An underwater vehicle of 13.9 kg stands on two plate skids, which lean 8 degrees. Please design the skid; one shape should serve both sides. It gets dragged over concrete, set down hard on one side with the whole 140 N on it, and left in salt water. It should weigh next to nothing in water and let side currents through.

Take the middle of its floor edge as datum, x aft and y up the plate. Two hull lugs with M6 threads lie against its inner face at x = ±84, y = 134. Two cross bars end there with M8 studs at x = ±112, y = 72, under washers 16 mm across; the studs leave room for a plate of about 12 mm. These joints must stay tight for years. A hose clip 12 mm wide, of the 25-40 size, ties cables to the upper edge at x = 17. A 2 mm hex key must pass through at x = -112 and x = -140, y = 94. 200 a year.

HDPE slides on concrete, doesn't corrode and, at 0.95 kg per litre, weighs nothing in water. The skid is cut from sheet and faced to 12 mm.

Polyethylene creeps under a bolt, so the holes are 8.1 and 10.1 mm, wide enough for steel spacer sleeves 12 mm long. The preload runs through sleeves and washers, and the plate is only located. That is why its thickness is faced and not left as supplied.

The plate is about 413 mm long and 118 high, with two ears up to 142 for the lugs. Ten windows leave a truss with a 26 mm rail along the floor, where it wears, and a 20 mm rail on top for the clip. One window also passes the hex key at both places. A 19 mm pad round each stud carries the 16 mm washer. Outer edges are rounded 2 mm and window edges 1 mm, for hands and cables.

The part in FreeCAD (millimetres):

```python
"""Skid. Faced to the length of its sleeves, which take the bolts' preload between washers."""

import math

import FreeCAD as App
import Part
from FreeCAD import Vector

SKID_T = 12
SKID_EDGE_R = 2
WINDOW_R = 2.1
WINDOW_EDGE_R = 1
SKID_TOP, WINDOW_LOW, WINDOW_HIGH = 118, 26, 98
LUG_X = 84
LUG_SCREW_UP = 134
LUG_TOP = 142
LIMITERS = {6: (6.2, 8), 8: (8.2, 10)}  # bore and outside of the sleeve on each size of bolt
BAR_X = 112
STUD_UP = 72
STUD_PAD_D = 19
SKID_HALF = [(135, 0, 25), (186, 31, 25), (210, 76, 25), (187, SKID_TOP, 22), (LUG_X + 14, SKID_TOP, 8), (LUG_X + 8, LUG_TOP, 6), (LUG_X - 8, LUG_TOP, 6), (LUG_X - 14, SKID_TOP, 8)]
SKID_WINDOWS = [
    [(-179, 48), (-143, WINDOW_LOW), (-138, WINDOW_LOW), (-166, WINDOW_HIGH), (-179, WINDOW_HIGH)],
    [(-131, 40), (-108, WINDOW_HIGH), (-154, WINDOW_HIGH)],
    [(-123, WINDOW_LOW), (-56, WINDOW_LOW), (-85, WINDOW_HIGH), (-93, WINDOW_HIGH)],
    [(-48, 40), (-25, WINDOW_HIGH), (-72, WINDOW_HIGH)],
    [(-41, WINDOW_LOW), (-4, WINDOW_LOW), (-4, WINDOW_HIGH), (-11, WINDOW_HIGH)],
    [(8, 38), (53, 38), (53, WINDOW_LOW), (67, WINDOW_LOW), (96, WINDOW_HIGH), (8, WINDOW_HIGH)],
    [(92, 57), (108, 57), (100, 77)],
    [(81, WINDOW_LOW), (126, WINDOW_LOW), (118, 45), (88, 45)],
    [(140, WINDOW_LOW), (147, WINDOW_LOW), (147, WINDOW_HIGH), (108, WINDOW_HIGH)],
    [(159, 33), (184, 48), (184, WINDOW_HIGH), (159, WINDOW_HIGH)],
]
UP = Vector(0, 0, 1)


def outline(points):
    """A flat outline from (x, y, radius) corners."""
    corners = [Vector(x, y, 0) for x, y, r in points]
    bends = []
    for i, corner in enumerate(corners):
        r = points[i][2]
        back = (corners[i - 1] - corner).normalize()
        ahead = (corners[(i + 1) % len(corners)] - corner).normalize()
        half = back.getAngle(ahead) / 2
        start = corner + back * (r / math.tan(half))
        middle = corner + (back + ahead).normalize() * (r / math.sin(half) - r)
        end = corner + ahead * (r / math.tan(half))
        bends.append((start, middle, end))
    edges = []
    for i, (start, middle, end) in enumerate(bends):
        edges.append(Part.LineSegment(bends[i - 1][2], start).toShape())
        if points[i][2]:
            edges.append(Part.Arc(start, middle, end).toShape())
    return Part.Face(Part.Wire(edges))


SKID_BOLTS = [(s * x, up, LIMITERS[size][1] + 0.1) for x, up, size in ((LUG_X, LUG_SCREW_UP, 6), (BAR_X, STUD_UP, 8)) for s in (-1, 1)]


def skid_outline():
    return outline(SKID_HALF + [(-x, y, r) for x, y, r in SKID_HALF[::-1]])


def skid_windows():
    """They leave a round pad at each stud."""
    pads = []
    for x in (-BAR_X, BAR_X):
        pad = Part.makeCylinder(STUD_PAD_D / 2, SKID_T, Vector(x, STUD_UP, 0))  # behind the washer
        pad.rotate(Vector(x, STUD_UP, 0), UP, 90)  # keeps the seam between the windows
        pads.append(pad)
    windows = []
    for points in SKID_WINDOWS:
        window = outline([(x, y, 0) for x, y in points]).extrude(UP * SKID_T)
        window = window.cut(pads).Solids[0]
        uprights = [e for e in window.Edges if abs(e.CenterOfMass.z - SKID_T / 2) < 1]
        windows.append(window.makeFillet(WINDOW_R, uprights))
    return windows


part = skid_outline().extrude(UP * SKID_T)
part = part.makeFillet(SKID_EDGE_R, [e for e in part.Edges if abs(e.CenterOfMass.z - SKID_T / 2) > 1])
part = part.cut(skid_windows()).Solids[0]
flats = [f for f in part.Faces if isinstance(f.Surface, Part.Plane) and abs(f.normalAt(0, 0).z) > 0.99]
part = part.makeFillet(WINDOW_EDGE_R, [edge for face in flats for wire in face.Wires if not wire.isSame(face.OuterWire) for edge in wire.Edges])
part = part.cut([Part.makeCylinder(d / 2, SKID_T, Vector(x, y, 0)) for x, y, d in SKID_BOLTS])

result = part
Part.show(result)
```
